One servo closes both fingers of a small gripper. This crank sits on the servo, swings one finger, and drives a matching crank that swings the other the opposite way at equal speed.

- Servo horn: a 7.94 mm spigot, 1.2 high, and M2 threads 8.84 mm from the axis.
- The matching crank's axis is 28.5 mm away. Its teeth are yours to choose with this part's. Assembly may bring the axes 0.17 mm closer.
- Finger pivot: 30 mm from the axis, on a 4.44 mm journal 3.25 long.
- With the jaws shut, the arm stands 1° outward of square to the line between the axes. It opens to 58° outward of square, and turns up to 1.5° past shut.
- A link runs beside the arm. From 16 mm out, stay within 4.8 mm of the arm's centreline.
- Stall torque is 0.92 N m, half of it for the second finger.
- 400 a year.

Equal and opposite motion on 28.5 mm centres means two equal gears. Module 1.5 with 19 teeth gives exactly that pitch diameter. The swing is about 59°, or three tooth pitches, so a sector of seven teeth covers it with spare at both ends.

The axes may close by 0.17 mm. A backlash of 0.16 mm lets them close by 0.16 / (2 tan 20°) = 0.22 mm before the teeth bind.

At stall the teeth pass 0.46 / 0.01425 = 32 N. On a 3 mm face that bends a tooth at 32 / (3 × 1.5 × 0.31) = 23 MPa, which 5052-H32 bears easily.

The blank is laser cut. The teeth are milled, since a laser edge's error would use up the backlash, and their 0.8 mm root radius admits a small cutter. An 8 mm hole centres the crank on the horn, and two M2 screws drive it. This hole and the pivot's are cut undersize and reamed, since each leaves only 0.06 mm of play. The arm is 9 mm wide, which clears the link. The 4.5 mm pivot hole runs on the journal.

The part in CadQuery (millimetres):

```python
"""Drive crank."""

from math import acos, cos, degrees, hypot, pi, radians, sin, sqrt, tan
import cadquery as cq

M2_CLOSE = 2.2
BIG_HOLE, GRID = 8, 12.5
RING = GRID / sqrt(2)
CROSS = [(RING, 0), (0, RING), (-RING, 0), (0, -RING)]


def polar(radius, angle):
    return radius * cos(radians(angle)), radius * sin(radians(angle))


CLAW_T = 3
MODULE, TEETH, SECTOR, BACKLASH, ROOT_R = 1.5, 19, 7, 0.16, 0.8
GEAR_Y = MODULE * TEETH / 2
CRANK_L = 30
CRANK_W = 9
PIVOT_D = 4.5


def crank_blank(first_tooth, way):
    """Hub, arm along +x, and a sector of involute teeth (20 degrees) from that angle on."""
    base, root, tip = GEAR_Y * cos(radians(20)), GEAR_Y - 1.25 * MODULE, GEAR_Y + MODULE
    middle = GEAR_Y + 0.2 * MODULE
    involute = lambda r: tan(acos(base / r)) - acos(base / r)
    half = lambda r: degrees((pi * MODULE - BACKLASH) / 4 / GEAR_Y + involute(GEAR_Y) - involute(r))
    tooth = (
        cq.Workplane("XY")
        .moveTo(*polar(root - 1, -half(base)))
        .lineTo(*polar(base, -half(base)))
        .threePointArc(polar(middle, -half(middle)), polar(tip, -half(tip)))
        .threePointArc((tip, 0), polar(tip, half(tip)))
        .threePointArc(polar(middle, half(middle)), polar(base, half(base)))
        .lineTo(*polar(root - 1, half(base)))
        .close()
        .extrude(CLAW_T)
    )
    blank = cq.Workplane("XY").circle(root).extrude(CLAW_T)
    for k in range(SECTOR):
        blank = blank.union(tooth.rotate((0, 0, 0), (0, 0, 1), first_tooth + way * k * 360 / TEETH))
    arm = (
        cq.Workplane("XY")
        .center(CRANK_L / 2, 0)
        .slot2D(CRANK_L + CRANK_W, CRANK_W)
        .extrude(CLAW_T)
    )
    return (
        blank.union(arm)
        .edges("|Z")
        .filter(lambda e: abs(hypot(e.Center().x, e.Center().y) - root) < 0.01)
        .fillet(ROOT_R)
    )


DRIVE_TOOTH = 90 - 360 / TEETH

result = (
    crank_blank(DRIVE_TOOTH, 1)
    .faces(">Z")
    .workplane(origin=(0, 0, CLAW_T))
    .hole(BIG_HOLE)
    .pushPoints(CROSS[::2])
    .hole(M2_CLOSE)
    .pushPoints([(CRANK_L, 0)])
    .hole(PIVOT_D)
)
```
